Please design the piece that holds the gun's hoses on a painting robot's turret and upper arm. The bundle is two 8 mm hoses, a 5.4 mm cable and an earth wire in a soft sleeve, a little over 17 mm across. Its centre line runs 27 mm above a flat metal face. In that face are two M4 threads, 28 mm apart, on a line square to the bundle and centred under it.

The bundle flexes with every stroke of the arm. It must neither creep lengthwise nor chafe, and the hoses must not be crushed. Expect solvent mist and paint. Hoses are changed rarely, and their ends can be threaded through before the fittings go on. Three per robot, so 180 a year.

The bundle needs a light, even grip all round. A strap or saddle grips as hard as somebody tightens it, so I use a closed bore of 17 mm, slightly tight on the sleeve, and the hoses are drawn through. The grip then doesn't depend on the screws.

Acetal stands up to solvent and is kind to a moving sleeve. A block 40 × 20 × 40 mm is sawn from bar and drilled, with no mould to pay for at 180 a year. The bore lies 27 mm above the base and leaves 4.5 mm of material over it.

Two 4.5 mm holes, 28 mm apart, run the full height on either side of the bore. That leaves 3.2 mm between hole and bore and nearly 4 mm to the ends. The screws press the block down on its face and can't squeeze the hoses.

The bundle bends over the bore's two mouths with every stroke, and the sharp edges that a drill leaves would chafe the sleeve there. So a radius cutter rounds both mouths to 2 mm; that still leaves 2.5 mm of material over them, and 16 mm of full bore to grip the sleeve.

The model, in FreeCAD:

```python
"""Hose clamp. The gun's two hoses are drawn through its slightly tight bore"""

import FreeCAD as App
import Part
from FreeCAD import Vector

CLEAR = {3: 3.4, 4: 4.5, 5: 5.5, 6: 6.6, 8: 9, 10: 11, 12: 13.5, 16: 17.5}
HOSE_CLAMP = (40, 20, 40)
HOSE_CLAMP_RISE = 27
HOSE_CLAMP_SCREWS = (-14, 14)
HOSE_BUNDLE = 17
HOSE_MOUTH_R = 2  # the bundle bends over the bore's mouths

width, length, height = HOSE_CLAMP
clamp = Part.makeBox(width, length, height, Vector(-width / 2, -length / 2, 0))
bore = Part.makeCylinder(HOSE_BUNDLE / 2, length, Vector(0, -length / 2, HOSE_CLAMP_RISE), Vector(0, 1, 0))
clamp = clamp.cut(bore)
mouths = [e for e in clamp.Edges if isinstance(e.Curve, Part.Circle)]  # only the bore's mouths are round so far
clamp = clamp.makeFillet(HOSE_MOUTH_R, mouths)
screws = [Part.makeCylinder(CLEAR[4] / 2, height, Vector(x, 0, 0)) for x in HOSE_CLAMP_SCREWS]
clamp = clamp.cut(screws)

result = clamp
Part.show(result)
```
